People will tip our site rover up by its nose, so it needs a grip there. The same part carries the two charging contacts.

Datum: a point on the nose, a flat vertical aluminium sheet 2.28 mm thick; x across, y up, z forward.
- M4 threads in the sheet at x = ±67.
- Contacts at x = ±49: M4 dome nuts, 7 mm across flats and 8 mm tall, tips at z = 21. Each sits on a brass spacer, 6 mm across and 18 mm long, which passes a 9.4 mm hole in the sheet and ends at z = -5 against a cable terminal.
- Contacts carry 25 V and must not touch the sheet. An O-ring of 9 x 1.5 mm seals each hole.

Fingers reach in from below and pull forward with 100 N. Room: x ±105, y -17 to +55, z up to 30. Rain and dust. 40 a year.

The part must be a grip, an insulator and a seal seat at once. Sintered PA12 does all three in one piece, and 40 a year would not pay for a mould.

The bar is 154 x 25 x 18 mm, waisted to 19 mm over the middle 64 mm. A hollow 15.5 mm deep and 15 mm high opens downward for the fingertips, under a 4 mm roof and behind a 2.5 mm lip. With 100 N at the lip's free edge, its root sees 100 x 15 / 67 mm³ = 22 MPa, about half of what the nylon bears.

At each contact a 9 mm sleeve reaches 4.8 mm through the sheet. It ends 0.2 mm short of the spacer, so the terminal clamps on brass. A groove 1.15 mm deep squeezes the O-ring by 23 %. The O-ring does not close the bore itself: at 6.2 mm it leaves a gap of 0.1 mm round the spacer, through which rain would creep behind the nose. So each spacer must be bonded in with epoxy that fills this gap all round. Hexagonal pockets, 7.3 mm across flats and 5 mm deep, stop the dome nuts from turning and leave them 3 mm proud. The screw heads sink 4 mm.

The part in FreeCAD (millimetres):

```python
"""Nose handle. A rigid bar, under which the fingertips hook to lift the nose; its ends carry the two charging contacts. Origin: on the nose, z forward."""

import math

import FreeCAD as App
import Part
from FreeCAD import Vector

CLEAR = {2.5: 2.9, 3: 3.4, 4: 4.5, 5: 5.5, 6: 6.6}  # ISO 273, medium
BAR_L = 154
BAR_H = 25
BAR_T = 18
BAR_GRIP_L, BAR_GRIP_H = 64, 19
BAR_LIP, BAR_ROOF = 2.5, 4  # in front of and above the fingertips
BAR_SCREW_X, CONTACT_X = 67, 49
BAR_SINK, CONTACT_SINK = 4, 5
CONTACT_SPACER = (4.3, 6, 18)  # brass: it carries the charging current and the screw's clamp
SLEEVE_D, SLEEVE_L = 9, 4.8  # insulates it from the nose and ends short of the terminal
SLEEVE_GROOVE = (13, 1.15)


def pair(pitch):
    return [(pitch / 2, 0), (-pitch / 2, 0)]


CONTACTS = pair(2 * CONTACT_X)
BAR_SCREWS = pair(2 * BAR_SCREW_X)


def holes(z, points, d, depth):
    """Round holes from the height z, downwards."""
    return Part.makeCompound([Part.makeCylinder(d / 2, depth, Vector(x, y, z - depth)) for x, y in points])


def rounded_box(length, width, height, radius, y=0):
    """A box on z = 0, centred on (0, y), with rounded upright edges."""
    box = Part.makeBox(length, width, height, Vector(-length / 2, y - width / 2, 0))
    return box.makeFillet(radius, [e for e in box.Edges if e.BoundBox.ZLength > height / 2])


step = (BAR_H - BAR_GRIP_H) / 2
handle = rounded_box(BAR_L, BAR_H, BAR_T, 9)
outline = [
    Vector(-BAR_GRIP_L / 2, BAR_H / 2 - step, 0),
    Vector(BAR_GRIP_L / 2, BAR_H / 2 - step, 0),
    Vector(BAR_GRIP_L / 2 + 2 * step, BAR_H / 2, 0),
    Vector(-BAR_GRIP_L / 2 - 2 * step, BAR_H / 2, 0),
]
notch = Part.Face(Part.makePolygon(outline + outline[:1])).extrude(Vector(0, 0, BAR_T))
for turn in (0, 180):
    handle = handle.cut(notch.rotated(Vector(0, 0, 0), Vector(0, 0, 1), turn))
handle = handle.makeFillet(1.5, [e for e in handle.Edges if e.CenterOfMass.z > BAR_T - 0.01])
handle = handle.cut(rounded_box(BAR_GRIP_L, 2 * (BAR_GRIP_H - BAR_ROOF), BAR_T - BAR_LIP, 4, -BAR_GRIP_H / 2))  # fingertip hollow

handle = handle.cut(holes(SLEEVE_GROOVE[1], CONTACTS, *SLEEVE_GROOVE))
handle = handle.fuse(holes(SLEEVE_GROOVE[1], CONTACTS, SLEEVE_D, SLEEVE_GROOVE[1] + SLEEVE_L)).removeSplitter()
handle = handle.cut(holes(BAR_T, CONTACTS, CONTACT_SPACER[1] + 0.2, BAR_T + SLEEVE_L))
corner = 3.65 / math.cos(math.pi / 6)
for x, y in CONTACTS:
    hexagon = Part.makePolygon([
        Vector(x + corner * math.cos(math.radians(a)), y + corner * math.sin(math.radians(a)), BAR_T)
        for a in (0, 60, 120, 180, 240, 300, 0)
    ])
    handle = handle.cut(Part.Face(hexagon).extrude(Vector(0, 0, -CONTACT_SINK)))  # holds an M4 dome nut against turning
handle = handle.cut(holes(BAR_T, BAR_SCREWS, CLEAR[4], BAR_T))
handle = handle.cut(holes(BAR_T, BAR_SCREWS, 8.2, BAR_SINK))

result = handle.removeSplitter()
Part.show(result)
```
